A welding robot holds its torch in a split clamp. The fixed half belongs to the wrist; this is the loose half, which comes off when the torch is changed.

- The torch sits in a plastic sleeve, 30 mm in diameter. The sleeve's axis is the datum.
- The fixed half is 54 mm wide and 30 mm high. Its face stands 0.5 mm short of the axis, and it has M5 threads 21 mm to either side, at mid height.
- The clamp must grip before the two halves touch.
- Torch and payload weigh 5.7 kg. A hard vertical stop adds 27 m/s², so the torch tries to slip along the sleeve with about 210 N.
- Spatter falls on it, and screw heads should be sheltered.
- 60 a year.

Mirroring the fixed half's gap, this jaw also ends 0.5 mm from the axis. The halves then stand 1 mm apart, and all the screw force goes into the sleeve.

To hold 210 N by friction on two sides, at a coefficient of 0.15, the screws must press with about 700 N together. That is little for two M5. With 7 mm of metal behind the bore, the jaw bends under 700 x 42 / 4 = 7.4 N m. On 30 x 7 mm that is 30 MPa, low for 6061. But with the gap open, the jaw carries all that the screws are tightened to. The usual 5.5 N m for M5 gives about 5.5 / (0.2 x 0.005) = 5500 N each, 11 kN together, and 470 MPa: the jaw would bend for good, as 6061-T6 yields at about 275 MPa. So the screws are tightened to 1.5 N m only. That gives 3 kN together, four times the need, and 129 MPa.

The block is 54 x 21.5 x 30 mm. Counterbores 8 mm deep sink the M5 heads below the front face, out of most of the spatter. Outline and half bore are milled from bar in one clamping, so the bore runs true to the sides. The back and the cross holes follow, then anodising.

The part in build123d (millimetres):

```python
"""Torch jaw."""

from build123d import *

RIGHT = (1, 0, 0)
BACK = (0, 1, 0)
FRONT = (0, -1, 0)
SIDES = (-1, 1)
ON_BASE = (Align.CENTER, Align.CENTER, Align.MIN)
CLEAR = {3: 3.4, 4: 4.5, 5: 5.5, 6: 6.6, 8: 9, 10: 11, 12: 13.5}
COUNTERBORE = {3: 6.5, 4: 8, 5: 10, 6: 11, 8: 15, 10: 18}
HOLDER_H = 30
JAW_W = 54
JAW_T = 22
JAW_GAP = 0.5
JAW_BOLT = 21
SLEEVE_D = 30


def facing(at, way, x_dir=None):
    """The place at a point whose z axis points that way."""
    return Location(Plane(origin=at, x_dir=x_dir or (BACK if abs(way[0]) > 0.9 else RIGHT), z_dir=way))


def across(width):
    return -width / 2, width / 2


def block(xs, ys, zs, mode=Mode.ADD):
    with Locations((min(xs), min(ys), min(zs))):
        Box(abs(xs[1] - xs[0]), abs(ys[1] - ys[0]), abs(zs[1] - zs[0]), align=Align.MIN, mode=mode)


def boss(points, way, diameter, length, mode=Mode.ADD):
    with Locations(*[facing(point, way) for point in points]):
        Cylinder(diameter / 2, length, align=ON_BASE, mode=mode)


def drill(points, face, diameter, depth):
    """Holes in the face that looks that way."""
    boss(points, tuple(-v for v in face), diameter, depth, Mode.SUBTRACT)


def counterbore(points, face, size, sink, depth):
    drill(points, face, CLEAR[size], depth)
    drill(points, face, COUNTERBORE[size], sink)


with BuildPart() as jaw:
    block(across(JAW_W), (-JAW_T, -JAW_GAP), across(HOLDER_H))
    Hole(SLEEVE_D / 2)
    counterbore([(side * JAW_BOLT, -JAW_T, 0) for side in SIDES], FRONT, 5, 8, JAW_T)

result = jaw.part
```
